- Holds the power and the signal socket on the foot of a robot arm, on a bar counter.
- It lies on a flat pad of 52 × 36 with corners of R4. Datum: the pad's centre.
- The pad has four M3 threads on 42 × 28 and a window of 48 × 22 behind the plate.
- Power socket: M16 shank, hexagon and nut 22 across corners. Signal socket: M12 shank, 17.3 across corners.
- Both shanks have 8 mm of thread; their nuts are 3 thick, are tightened before the plate goes on, and then lie in the window.
- Load: plugs pushed in and pulled out by hand.
- Seen by customers; wiped with a damp cloth. 1,500 a year.

The plate follows the pad's outline, 52 × 36 with R4 corners, so no edge stands out to catch a cloth. A flat piece with six holes needs no more than laser cutting, from 5052 sheet, which resists damp; it is then tumbled and painted.

The nuts decide where the sockets go. In a window 48 wide, the M16 nut fits at 12.5 mm on one side of the centre and the M12 nut at 14.5 mm on the other, each with at least 0.5 mm to the window's end. The window is only 22 high, so with a corner up or down the M16 nut has no play and can keep the plate off its pad. Hold this nut with two flats along the plate's long edges, and tighten by turning the socket: it is 19 mm across flats, which leaves 1.5 mm above and below. The sockets are then 27 mm apart, which leaves 7 mm between their hexagons.

Their holes are 16.2 and 12.2 mm. At 2 mm of plate and 3 mm of nut, each shank still shows 3 mm of thread. Four 3.4 mm holes take the M3 screws.

CAD program (build123d, mm):

```python
"""Connector plate."""

from types import SimpleNamespace
from build123d import *

class Sizes(SimpleNamespace):
    """A set of named sizes."""
    __hash__ = object.__hash__


CLEAR = {2: 2.2, 2.5: 2.7, 3: 3.4, 4: 4.5, 5: 5.5, 6: 6.6}
PANEL = Sizes(z=35, proud=2, w=52, h=36, t=2, r=4, window=(48, 22), screws=(42, 28), power=(-12.5, 16), signal=(14.5, 12))


def corners(w, h):
    return [(i * w / 2, k * h / 2) for i in (-1, 1) for k in (-1, 1)]


with BuildPart() as plate:
    with BuildSketch():
        RectangleRounded(PANEL.w, PANEL.h, PANEL.r)
        with Locations(*corners(*PANEL.screws)):
            Circle(CLEAR[3] / 2, mode=Mode.SUBTRACT)
        for x, d in (PANEL.power, PANEL.signal):  # panel holes for the sockets' M16 and M12 shanks
            with Locations((x, 0)):
                Circle(d / 2 + 0.1, mode=Mode.SUBTRACT)
    extrude(amount=PANEL.t)

result = plate.part
```
